A robot's wheel turns on a fixed axle, and this part holds that axle's inboard end on a flat bridge. The axle's centre is the datum. The axle is 12 mm in diameter with a flat 1 mm deep on top, and it must come out for service. The bridge's top lies 33 mm below, with two 5.5 mm holes 16 mm ahead of the axle and 16 mm behind it. A brake, 72 mm in diameter, sits against the outboard face and has two M3 threads, 7 mm deep, 8 mm to each side of the axle and 22 mm below it; their screws come from inboard. The tyre's middle is 29 mm outboard of that face. The bridge ends flush with the same face, and the brake must hang clear of it; the bridge's two holes lie 10 mm inboard of the face. One wheel may carry the whole robot, 96 N, and the motor turns the axle with up to 4 N m. Make 80 a year.

The axle must neither turn nor tilt, yet come out again, so I use a split block milled from 6061-T6.

The block is 20 mm thick along the axle, 50 mm wide and 47 mm high. Its bore is 12 H7, chamfered at both ends. A 1.5 mm slit runs from the front into the bore, and an M5 pinch screw 15 mm ahead of the axle closes it. The motor's 4 N m is 670 N at the axle's surface; an M5 set screw from above, on the flat, backs up the grip.

The wheel load pushes up 49 mm from the block's inboard edge: 96 x 49 = 4.7 N m. The foot screws stand 10 mm from that edge, so they pull with about 470 N, shared by two M5 screws. Their threads are 10.5 mm deep.

Two 3.4 mm holes pass the brake's screws right through. With 20 mm of block, M3 x 25 screws reach 5 mm into the brake.

The brake does not yet hang clear of the bridge. It reaches 36 mm down, 3 mm past the bridge's top, and the bridge's edge is flush with its seat, so an edge that stands slightly proud would hold the brake off the block. The bridge must end 0.5 mm short of the block's face, with its holes left where they are.

The part in CadQuery (millimetres):

```python
"""Axle clamp."""

import cadquery as cq

TYRE_D = 194
AXLE_Z = TYRE_D / 2
AXLE_D = 12
BRAKE_SCREWS = [(-8, -22), (8, -22)]
PLATE_T = 3
TRAY_Z = 35
TRAY_TOP = TRAY_Z + PLATE_T
TRAVEL = 13
BRIDGE_T = 5
SLIDE_FLANGE = (25, 40, 6)
DROOP_STOP = (24, 10.2, 2)
SLIDE_Z = TRAY_TOP + DROOP_STOP[2] + TRAVEL
BRIDGE_Z = SLIDE_Z + SLIDE_FLANGE[2]
BRIDGE_TOP = BRIDGE_Z + BRIDGE_T
CLAMP_T, CLAMP_W, CLAMP_TOP, CLAMP_SLIT, CLAMP_FEET, PINCH_Y = 20, 50, 14, 1.5, 16, -15
CLAMP_DROP = AXLE_Z - BRIDGE_TOP
CLAMP_EDGE, CLAMP_THREAD, PINCH_THREAD = 2, 10.5, 12
PITCH = {2: 0.4, 2.5: 0.45, 3: 0.5, 4: 0.7, 5: 0.8}
CLEAR = {2: 2.4, 2.2: 2.6, 2.5: 2.9, 3: 3.4, 4: 4.5, 5: 5.5}


def blind_threads(plane, spots, d, depth):
    """Tapped holes into the plane, drilled three pitches deeper than the thread."""
    core, drilled = (d - PITCH[d]) / 2, depth + 3 * PITCH[d]
    tip = -drilled - 0.6 * core
    hole = (
        cq.Workplane("XZ")
        .polyline([(0, tip), (0.01, tip), (core, -drilled), (core, -depth), (d / 2, -depth), (d / 2, 0), (0, 0)])
        .close()
        .revolve(360, (0, 0), (0, 1))
        .val()
    )
    return cq.Workplane(plane).pushPoints(spots).eachpoint(lambda loc: hole.moved(loc), True)


clamp = (
    cq.Workplane("YZ")
    .center(0, (CLAMP_TOP - CLAMP_DROP) / 2)
    .rect(CLAMP_W, CLAMP_TOP + CLAMP_DROP)
    .extrude(CLAMP_T / 2, both=True)
    .edges("|X")
    .fillet(CLAMP_EDGE)
)
clamp = (
    clamp.cut(cq.Workplane("YZ").circle(AXLE_D / 2).extrude(CLAMP_T / 2, both=True))  # 12 H7
    .edges(cq.selectors.RadiusNthSelector(-1))
    .chamfer(0.5)
)
clamp = (
    clamp.cut(cq.Workplane("YZ").pushPoints(BRAKE_SCREWS).circle(CLEAR[3] / 2).extrude(CLAMP_T / 2, both=True))
    .cut(cq.Workplane("XY").box(2 * CLAMP_T, CLAMP_W, CLAMP_SLIT).translate((0, -CLAMP_W / 2, 0)))
    .cut(cq.Workplane("XY").center(0, PINCH_Y).circle(CLEAR[5] / 2).extrude(CLAMP_TOP))
    .cut(blind_threads(cq.Plane((0, 0, -CLAMP_SLIT / 2)), [(0, PINCH_Y)], 5, PINCH_THREAD))
    .cut(cq.Workplane("XY").circle(5 / 2).extrude(CLAMP_TOP))  # set screw on the axle's flat
    .cut(
        blind_threads(
            cq.Plane((0, 0, -CLAMP_DROP), xDir=(1, 0, 0), normal=(0, 0, -1)),
            [(0, -CLAMP_FEET), (0, CLAMP_FEET)],
            5,
            CLAMP_THREAD,
        )
    )
)

result = clamp
```
